This is the last housing of a robot arm. It bends with the wrist, holds the turning tool flange and leaves a way for hoses through its middle. Annual build: 3,000.

Datum: where the bend axis (y, left) crosses the tool axis (x, forward).
- Bend side: a bearing of bore 45 starts at y = -40.5, behind a seal ring of the same bore. A ring gear screws on at y = -47 with six M4 and three 4 mm dowels, all on radius 17, and turns the head with 70 N m at peak.
- The fixed case has a wall at y = -43 and, round the bend axis, a boss 84 across up to y = -36. Clear both.
- On the bend axis: a needle bearing 22 across, y = -34.5 to -46.5, and a pinion 37.2 across, y = -26.3 to -32.7.
- Tool side: a gear 65 across, a nut 69 across from x = 48, and a bearing 76 across from x = 54, which a ring with six M3 on radius 42 holds down at x = 56.
- A hose sleeve, 51.6 across, runs through the gear to x = 40. Its flange lies on the head's back at x = -10, and its foot on a ledge at y = -26, with two M3 at x = -19, z = ±19.5.

The head hangs at the far end of the arm, where each gram costs torque, and it has two crossed sets of bores. Gravity die-cast A356 gives the outside and a cored tool bore; milling finishes the seats.

A trunnion 45 across stands out to y = -47 and carries the bend bearing and its seal ring. The needle bearing presses into the trunnion's own bore, which leaves an 11.5 mm wall for the ring gear's screws and dowels. If the dowels take all the torque, each carries 70 / (3 × 0.017) = 1.4 kN.

Along the tool axis the bores step down from the front: 76 for the bearing, 70 for the nut, 66 for the gear and 51.65 for the sleeve. All are cut from one side, so they stay on one axis. The pinion's room, 38 across, opens to the left, where a cover closes it, and to the back, where the sleeve's flange and foot close it.

On the bend side the body ends at y = -35, and only the front ring reaches -42. Both clear the fixed case by 1 mm.

The part in FreeCAD (millimetres):

```python
"""Wrist head."""

import math
import FreeCAD as App
import Part
from FreeCAD import Vector

PITCH = {3: 0.5, 4: 0.7, 6: 1}
X, Y, Z = Vector(1, 0, 0), Vector(0, 1, 0), Vector(0, 0, 1)
LEAD_IN = 0.5
BOND = 0.05
FLANGE_CROWN_OUTER = 32.5
CROSS_PINION_OUT = (26.3, 32.7)
NEEDLE_BEARING_OD = 22
NEEDLE_AT = 34.5
J5_BEARING_BORE = 45
TRUNNION_END = 47
J6_BEARING_OUTSIDE = 76
J6_BEARING_AT = 54
HEAD = (-10, 56)
HEAD_SIDE = 35
HEAD_HALF = 42
HEAD_RING = (41, 49)
NOSE_FLATS = 42
HEAD_RELIEF = 43  # the head clears the boss of the wrist case
SLEEVE = 51.6
SLEEVE_FOOT = (-26, -23)
HEAD_TAIL = 32


def polar(r, angle):
    return r * math.cos(math.radians(angle)), r * math.sin(math.radians(angle))


def spaced(r, count, start=0):
    return [polar(r, start + 360 * k / count) for k in range(count)]


def both(*corners):
    """Corners and their mirror images across the first axis, in order round the outline."""
    return [*corners, *((c[0], -c[1], *c[2:]) for c in corners[::-1] if c[1])]


def outline(x, corners):
    """A wire across x through corners (y, z) or (y, z, radius)."""
    points, ends = [Vector(x, c[0], c[1]) for c in corners], []
    for k, c in enumerate(corners):
        p, r = points[k], c[2] if len(c) > 2 else 0
        if not r:
            ends.append((p,))
            continue
        a = (points[k - 1] - p).normalize()
        b = (points[(k + 1) % len(points)] - p).normalize()
        half = a.getAngle(b) / 2
        middle = (a + b).normalize()
        ends.append((p + a * (r / math.tan(half)), p + middle * (r / math.sin(half) - r), p + b * (r / math.tan(half))))
    edges = []
    for e, following in zip(ends, ends[1:] + ends[:1]):
        if len(e) == 3:
            edges.append(Part.Arc(*e).toShape())
        edges.append(Part.makeLine(e[-1], following[0]))
    return Part.Wire(edges)


def body(x, half):
    return outline(x, both((HEAD_SIDE + 1.5, half - 6, 2), (HEAD_SIDE - 9, half, 4), (0, half + 0.6),
                           (6 - HEAD_SIDE, half, 4), (-HEAD_SIDE - 1.5, half - 6, 2)))


def slab(x0, x1, y0, y1):
    return Part.makeBox(x1 - x0, y1 - y0, 120, Vector(x0, y0, -60))


def rod(d, axis, start, end):
    return Part.makeCylinder(d / 2, end - start, axis * start, axis)


def drill(at, out, d, drilled, full, depth, above=0.5):
    """Tools for like holes, d wide down to full; a blind one ends in the drill's point."""
    tools, core = [], drilled / 2
    into = out * -1
    for p in at:
        tool = Part.makeCylinder(d / 2, full + above, p + out * above, into)
        if depth > full:
            tool = tool.fuse(Part.makeCylinder(core, depth - full, p + into * full, into))
        tools.append(tool.fuse(Part.makeCone(core, 0, 0.364 * core, p + into * depth, into)))
    return tools


def tapped(at, out, d, length, depth=0):
    return drill(at, out, d, round(d - PITCH[d] + 0.001, 1), length, depth or length + 2 * PITCH[d])


def thread(d, length, grip):
    """The length of thread for a screw that clamps grip."""
    return math.ceil(2 * (length - grip + 1.5 * PITCH[d])) / 2


# the ring at the nose
ring = rod(2 * HEAD_RING[1], X, HEAD_RING[0], HEAD[1])
flats = 2 * HEAD_RING[1] - 3
corners = [Vector(HEAD_RING[0], u, v) for u, v in spaced(flats / 2 / math.cos(math.pi / 8), 8, 22.5)]
octagon = Part.Face(Part.makePolygon(corners + corners[:1])).extrude(X * (HEAD[1] - HEAD_RING[0]))
ring = ring.common(octagon)
ring = ring.common(slab(HEAD_RING[0] - 1, HEAD[1] + 1, -NOSE_FLATS, NOSE_FLATS))

# the body and its tail
head = Part.makeLoft([body(HEAD[0] - 1.5, HEAD_HALF - 1), body(HEAD_RING[0], HEAD_HALF + 2)], True, True)
head = head.fuse(ring).removeSplitter()
head = head.fuse(rod(2 * HEAD_TAIL, Y, -HEAD_SIDE - 1.5, SLEEVE_FOOT[0] + 1.5)).removeSplitter()
head = head.cut(slab(-50, HEAD_RING[0], HEAD_SIDE, 50))
head = head.cut(slab(-50, HEAD_RELIEF, -60, -HEAD_SIDE))
head = head.cut(slab(-50, HEAD[0], SLEEVE_FOOT[0], 50))

# the trunnion
head = head.fuse(rod(J5_BEARING_BORE, Y, -TRUNNION_END, -HEAD_SIDE)).removeSplitter()

HEAD_BORES = [(J6_BEARING_OUTSIDE, J6_BEARING_AT), (70, 46), (2 * FLANGE_CROWN_OUTER + 1, 10), (SLEEVE + BOND, HEAD[0] - 1)]
for d, floor in HEAD_BORES:
    head = head.cut(rod(d, X, floor, 70))

CROSS_ROOM, CROSS_WAY, CROSS_BORE = 38, 18, NEEDLE_BEARING_OD - 0.03  # R7
head = head.cut(rod(CROSS_ROOM, Y, -CROSS_PINION_OUT[1] - 0.5, 50))
head = head.cut(rod(CROSS_WAY, Y, -50, 0))
head = head.cut(rod(CROSS_BORE, Y, -50, -NEEDLE_AT))
head = head.cut(Part.makeCone(CROSS_BORE / 2 + LEAD_IN, CROSS_BORE / 2 - 1, LEAD_IN + 1, Y * -TRUNNION_END, Y))

NOSE_SCREWS = [Vector(HEAD[1], u, v) for u, v in spaced(42, 6, 30)]
J5_RING_SCREWS = [Vector(-u, -TRUNNION_END, -v) for u, v in spaced(17, 6)]
J5_RING_DOWELS = [Vector(-u, -TRUNNION_END, -v) for u, v in spaced(17, 3, 30)]  # they carry the torque
HEAD_COVER_SCREWS = [Vector(u, HEAD_SIDE, v) for u, v in both((33, 25), (-2, 28))]
SLEEVE_SCREWS = [Vector(u, SLEEVE_FOOT[0], v) for u, v in both((-19, 19.5))]
HEAD_GREASE = [Vector(13, 0, HEAD_HALF + 1)]
WITNESS = [Vector(0, -24, HEAD_HALF - 0.3)]  # a zero mark: the two marks of an axis line up when it stands at zero

HEAD_HOLES = [
    *tapped(NOSE_SCREWS, X, 3, thread(3, 20, 12.5)),
    *tapped(J5_RING_SCREWS, Y * -1, 4, thread(4, 14, 5)),
    *drill(J5_RING_DOWELS, Y * -1, 4, 3.8, 6.5, 7),
    *tapped(HEAD_COVER_SCREWS, Y, 3, thread(3, 8, 3)),
    *tapped(SLEEVE_SCREWS, Y, 3, thread(3, 8, SLEEVE_FOOT[1] - SLEEVE_FOOT[0])),
    *tapped(HEAD_GREASE, Z, 6, 8, 12),
    *drill(WITNESS, Z, 2.5, 2.5, 0.6, 0.6),
]
for hole in HEAD_HOLES:
    head = head.cut(hole)

result = head.removeSplitter()
Part.show(result)
```
